- Joins a belt pulley to one end of a long cross shaft, so that both sides of a balanced window rise together.
- Datum: the pulley's middle plane. The pulley is 17.6 mm wide with a 12 mm bore, and has an M5 set screw in that plane.
- A plain bush of 12.06 mm bore lies on each side, from 9 to 21 mm. The bracket's cheeks, which hold them, end at 22 mm; its foot runs on to 48 mm, with its top 35 mm below the axis.
- Bracket, bushes and pulley are pushed on together from the outer end.
- The cross shaft is an aluminium tube, 28 mm outside and 24 mm inside. It starts 30 mm from the datum and has a 4 mm cross hole at 45 mm.
- Belt load: 94 N across the axle. Torque, if one belt's whole 66 N passes to the other side: 1.9 N·m at 28.6 mm radius.
- Under three turns per lift, by hand.
- Cleanroom air, wiped with solvent; 40 a year.

One piece has to fit a 12 mm pulley and a 24 mm tube, and run true in both. It is turned from 304 bar, which does not rust in the cleanroom, and then blackened.

The journal is 11.95 mm, which leaves 0.11 mm in the bushes. It keeps that size to its outer end, with a 0.8 mm chamfer, because bracket and pulley slide on from there. Torsion in the round journal is about 6 MPa (16 x 1900 / (π x 11.95³)).

A flat 10 mm long takes the pulley's set screw. It ends 5 mm from the middle, so it stays inside the pulley and its edges never reach a bush.

The 36 mm collar starts 2 mm outside the bracket's cheek and clears its foot by 17 mm (35 - 18), and its far face is the stop for the tube. Beyond it a 23.8 mm spigot goes 30 mm into the tube. The 4 mm pin crosses at the spigot's half length. The torque loads the pin with 80 N on each side (1900 / 23.8).

The part in OpenSCAD (millimetres):

```openscad
// Drive axle.

$fn = 96;

AXLE_D = 12;
AXLE_PLAY = 0.05;
AXLE_FLAT = 5;
AXLE_FLAT_W = 10;
AXLE_HALF = 24;
CROSS_SHAFT_D = 28;
CROSS_SHAFT_WALL = 2;
CROSS_SHAFT_GAP = 30;
CROSS_PIN_X = 45;
CROSS_PIN_D = 4;
CHAMFER = 0.8;

// The turned body: journal, flange and the spigot for the cross shaft.
module body() {
    journal_r = (AXLE_D - AXLE_PLAY) / 2;
    flange_r = (CROSS_SHAFT_D + 8) / 2;
    spigot_r = (CROSS_SHAFT_D - 2 * CROSS_SHAFT_WALL - 0.2) / 2;
    top = 2 * CROSS_PIN_X - CROSS_SHAFT_GAP;

    rotate_extrude()
        polygon([
            [0, -AXLE_HALF],
            [journal_r - CHAMFER, -AXLE_HALF],
            [journal_r, -AXLE_HALF + CHAMFER],
            [journal_r, AXLE_HALF],
            [flange_r, AXLE_HALF],
            [flange_r, CROSS_SHAFT_GAP],
            [spigot_r, CROSS_SHAFT_GAP],
            [spigot_r, top - CHAMFER],
            [spigot_r - CHAMFER, top],
            [0, top]
        ]);
}

difference() {
    body();

    // for the pulley's set screw
    translate([AXLE_FLAT, -AXLE_D, -AXLE_FLAT_W / 2])
        cube([AXLE_D - AXLE_FLAT, 2 * AXLE_D, AXLE_FLAT_W]);

    // cross pin
    translate([-CROSS_SHAFT_D / 2, 0, CROSS_PIN_X])
        rotate([0, 90, 0])
            cylinder(d = CROSS_PIN_D, h = CROSS_SHAFT_D);
}
```
